At the tail of a quadcopter, one part must hold two antennas, the radio receiver and the battery leads. Heights are from the deck; y is forward from the craft's centre.

It mounts on two 5 mm posts at x = ±12.25, y = −70.5, which stand 24.5 mm high under a top plate. Just ahead of them the video transmitter lies on the deck, 36.4 mm wide and 5.6 mm high, its rear edge at y = −66.6. The jack's lead and the receiver's wires come in over it, between the posts.

- Video antenna: 97 mm long, 11 g, on an SMA jack with a 6.35 mm thread and an 8 mm hexagon that must not turn. Its axis passes y = −83.5 at 13.35 mm and rises aft at 49.5° to the deck.
- Control dipole: a 1.7 mm wire lying crosswise at y = −93, 4 mm up, fitted by hand.
- Receiver: 18 × 11 × 3.5 mm, centred on y = −81, its underside level with the deck's top.
- Two 4.7 mm battery leads, tied down at y = −64.5, their undersides 16.85 mm up. Pilots tug on the plug.

It gets knocked in every crash. 20,000 a year.

Knocks and snap fits both ask for something soft, so this is TPU, moulded in one piece. The hollows open up or down, the two mould halves meet inside the slanted jack hole, and outer walls are drafted, so the mould needs no slides.

Two sleeves with 4.9 mm bores stretch onto the 5 mm posts. They stop 0.2 mm short of the posts' height, so the top plate seats on metal.

Between them a pod rises to a face square to the video antenna. Its 2.5 mm wall has a 6.5 mm hole for the jack, and the drafted channel behind is about 8.2 mm wide there, so the hexagon cannot turn.

Two cheeks run aft and end in ears. The dipole snaps down through a 1.2 mm throat into a 1.6 mm seat, which stays sprung on the wire. The receiver presses into a pocket underneath, 0.5 mm undersize in length and width.

An arch between the sleeves carries a 9 mm wide tongue. The battery leads are tied to it, so a tug ends there.

The part in CadQuery (millimetres):

```python
"""Tail holder."""

import math
import cadquery as cq

POST_X, POST_OUTER_Y = 12.25, 70.5
PLATE_T = 2.5
ARM_T = 5
BUTTON_H = 1.65  # the craft stands on its screw heads
LOWER_Z = BUTTON_H
ARM_Z = LOWER_Z + PLATE_T
DECK_Z = ARM_Z + ARM_T
DECK_TOP = DECK_Z + PLATE_T
LONG_POST = 32  # the craft's front posts; the two here are shorter, as they start on the deck
SHORT_POST = LONG_POST - ARM_T - PLATE_T
POST_D = 5
LEAD_IN = 0.3
RECEIVER, RECEIVER_Y, RECEIVER_TIGHT = (18, 11, 3.5), -81, 0.5  # pressed into a pocket under the tail holder, clear of the transmitter's heat
HOLDER_DRAFT = 1
SHUT_OFF = 3
SLEEVE_DRAFT = 0.6
HOLDER_END, HOLDER_WALL, TRAY_H, STEP_H = -88.8, 2.5, 5, 12.5  # the sunk centre and the step ahead of it
STEP_Y, STEP_NOSE, POD_W, POD_CREST = (-76.6, -80), (17.6, -82.6), 14.6, -78.6  # the pod in the middle carries the video antenna
SLEEVE_D, SLEEVE_BORE = 7.4, POST_D - 0.1  # the sleeves stretch onto the standoffs
SLEEVE_SHORT = 0.2  # the top plate seats on the standoffs, not on the sleeves
SADDLE_Y, SADDLE_Z, SADDLE_T, ARCH_W, ARCH_END = -64.5, 28.5, 3.5, 15.6, -73.6  # the battery leads are tied to a tongue on an arch between the sleeves
EAR_X, EAR_W, EAR_H, EAR_END = 20.3, 3.7, 7, -96
FLANK = [(POST_X + 0.5, -72), (15.4, -72), (15.8, -75.5, 6), (EAR_X, -87.5, 6), (EAR_X, EAR_END, 0.8), (EAR_X - EAR_W, EAR_END, 0.8), (EAR_X - EAR_W, -87.8, 1.5),
         (13.5, -80.5, 3), (13.3, -75.5)]  # a cheek and its ear
FLANK_TOP = [(-70, 17), (-81, 17, 6), (-88.5, 12, 4), (-90.8, EAR_H, 1.5), (EAR_END - 1, EAR_H)]  # y, height
DIPOLE_Y = -93
DIPOLE_Z = DECK_TOP + 4
DIPOLE_D = 1.7
EAR_THROAT = 1.1
EAR_MOUTH = 2
EAR_SEAT = DIPOLE_D - 0.1  # the jaws stay sprung on the wire
TRAY_POCKET = [(10.6, -76, 0.6), (13.4, -76, 0.6), (16.4, -86.6, 0.6), (10.6, -86.6, 0.6)]  # keeps the walls even
LEAD_WAY_W, LEAD_WAY_H = 3, 5.8  # for the dipole's lead
MAST_Y = -83.5
MAST_Z = 25
MAST_ANGLE = 49.5
SMA_AF = 8
SMA_HOLE = 6.5
SMA_CHANNEL = SMA_AF + 0.4
CHANNEL_END = -86
BATTERY_D = 4.7
REAR_POSTS = [(side * POST_X, -POST_OUTER_Y) for side in (-1, 1)]


def outline(corners, plane="XY"):
    """The closed wire through corners (x, y, radius), made of lines and tangent arcs."""
    points = [cq.Vector(c[0], c[1], 0) for c in corners]
    path = cq.Workplane(plane)
    for k, (point, corner) in enumerate(zip(points, corners)):
        back = (points[k - 1] - point).normalized()
        on = (points[(k + 1) % len(points)] - point).normalized()
        radius, half = corner[2] if len(corner) > 2 else 0, back.getAngle(on) / 2
        run = radius / math.tan(half)
        start, end = point + back * run, point + on * run
        path = path.lineTo(start.x, start.y) if k else path.moveTo(start.x, start.y)
        if radius:
            crown = point + (back + on).normalized() * (radius / math.sin(half) - radius)
            path = path.threePointArc((crown.x, crown.y), (end.x, end.y))
    return path.close()


def mirrored(corners):
    return [(-x, *rest) for x, *rest in corners[::-1]]


def both_sides(half):
    return half + mirrored([c for c in half if c[0]])


HOLDER_MAST = cq.Plane(
    origin=(0, MAST_Y, MAST_Z - DECK_TOP),
    xDir=(1, 0, 0),
    normal=(0, -math.cos(math.radians(MAST_ANGLE)), math.sin(math.radians(MAST_ANGLE))),
)


def footprint(corners):
    """The wire that a drafted wall rises from; its corners are given clockwise."""
    return outline(corners[::-1])


def oblong(width, front, rear):
    return cq.Workplane("XY", origin=(0, (front + rear) / 2, 0)).rect(width, front - rear)


def above_mast(offset=0):
    return cq.Workplane(HOLDER_MAST).workplane(offset=offset).rect(100, 100).extrude(60)


def holder_outside():
    """The tail holder before it is cored out from below; z = 0 is the deck."""
    post, saddle_top, seat = -POST_OUTER_Y, SADDLE_Z - DECK_TOP, DIPOLE_Z - DECK_TOP
    sleeve_h, crest = SHORT_POST - SLEEVE_SHORT, MAST_Z - DECK_TOP + (POD_CREST - MAST_Y) / math.tan(math.radians(MAST_ANGLE))
    lip, tongue = SADDLE_Y + 2.2, BATTERY_D - 0.2
    saddle = [(tongue + 1.5, lip + 1.2), (tongue + 1.5, lip), (tongue, lip), (tongue, post + 1.5), (POST_X - 1, post + 1.5), (POST_X - 1, post - 1.5)]
    flare = saddle_top * math.tan(math.radians(SHUT_OFF))
    saddle_foot = [(x + flare, y + way * flare) for (x, y), way in zip(saddle, (1, -1, -1, 1, 1, -1))]
    step = [(POST_X + 2.5, STEP_Y[0]), (POST_X + 2.5, STEP_Y[1]), (STEP_NOSE[0] / 2, STEP_Y[1]), (STEP_NOSE[0] / 2, STEP_NOSE[1])]
    tray = [(POST_X, post), (POST_X + 2.5, STEP_Y[0]), (EAR_X - EAR_W / 2, HOLDER_END)]

    above_flank = [*FLANK_TOP, (FLANK_TOP[-1][0], SHORT_POST), (FLANK_TOP[0][0], SHORT_POST)]
    mouth = [(DIPOLE_Y + y, z) for y, z in both_sides([(EAR_THROAT / 2, seat), (EAR_MOUTH / 2, EAR_H + 0.5)])]
    cheek = (
        footprint(FLANK)
        .extrude(sleeve_h, taper=HOLDER_DRAFT)
        .cut(outline(above_flank, "YZ").extrude(EAR_X + 1, both=True))
        # the dipole's wire snaps in from above
        .cut(cq.Workplane("YZ").center(DIPOLE_Y, seat).circle(EAR_SEAT / 2).extrude(EAR_X + 1, both=True))
        .cut(outline(mouth, "YZ").extrude(EAR_X + 1, both=True))
    )
    arch = (
        cq.Workplane("XY")
        .polyline(both_sides(saddle_foot)).close()
        .workplane(offset=saddle_top)
        .polyline(both_sides(saddle)).close()
        .loft(ruled=True)
    )
    sleeves = cq.Workplane("XY").pushPoints(REAR_POSTS).circle(SLEEVE_D / 2).extrude(sleeve_h, taper=SLEEVE_DRAFT)
    return (
        oblong(POD_W, STEP_Y[0], HOLDER_END)
        .extrude(crest, taper=SHUT_OFF)
        .union(footprint(both_sides(step)).extrude(STEP_H, taper=SHUT_OFF))
        .cut(above_mast())
        .union(footprint(both_sides(tray)).extrude(TRAY_H, taper=SHUT_OFF))
        .union(arch)
        .union(cheek)
        .union(cheek.mirror("YZ"))
        .union(sleeves)
    )


def make_tail_holder():
    """Slides over the rear standoffs. Two narrow cheeks stand beside a sunk centre and end in the dipole's ears."""
    channel = (
        oblong(SMA_CHANNEL, ARCH_END + 0.5, CHANNEL_END)
        .extrude(SHORT_POST, taper=SLEEVE_DRAFT)
        .cut(above_mast(-HOLDER_WALL))
    )
    pocket = footprint(TRAY_POCKET).extrude(RECEIVER[2], taper=HOLDER_DRAFT)
    receiver = cq.Workplane("XY", origin=(0, RECEIVER_Y, 0)).box(
        RECEIVER[0] - RECEIVER_TIGHT, RECEIVER[1] - RECEIVER_TIGHT, RECEIVER[2], centered=(True, True, False)
    )
    posts = cq.Workplane("XY").pushPoints(REAR_POSTS)
    lead_in = cq.Solid.makeCone(SLEEVE_BORE / 2 + LEAD_IN, SLEEVE_BORE / 2, 2 * LEAD_IN)
    return (
        holder_outside()
        .cut(channel)
        .cut(oblong(ARCH_W, SADDLE_Y + 6, ARCH_END).extrude(SADDLE_Z - SADDLE_T - DECK_TOP, taper=HOLDER_DRAFT))
        .cut(oblong(LEAD_WAY_W, CHANNEL_END + 1, HOLDER_END - 1).extrude(LEAD_WAY_H, taper=HOLDER_DRAFT))
        .cut(pocket)
        .cut(pocket.mirror("YZ"))
        .cut(receiver)
        .cut(posts.circle(SLEEVE_BORE / 2).extrude(SHORT_POST))
        .cut(posts.eachpoint(lambda loc: lead_in.moved(loc)))
        .cut(cq.Workplane(HOLDER_MAST).circle(SMA_HOLE / 2).extrude(-HOLDER_WALL))
    )


result = make_tail_holder()
```
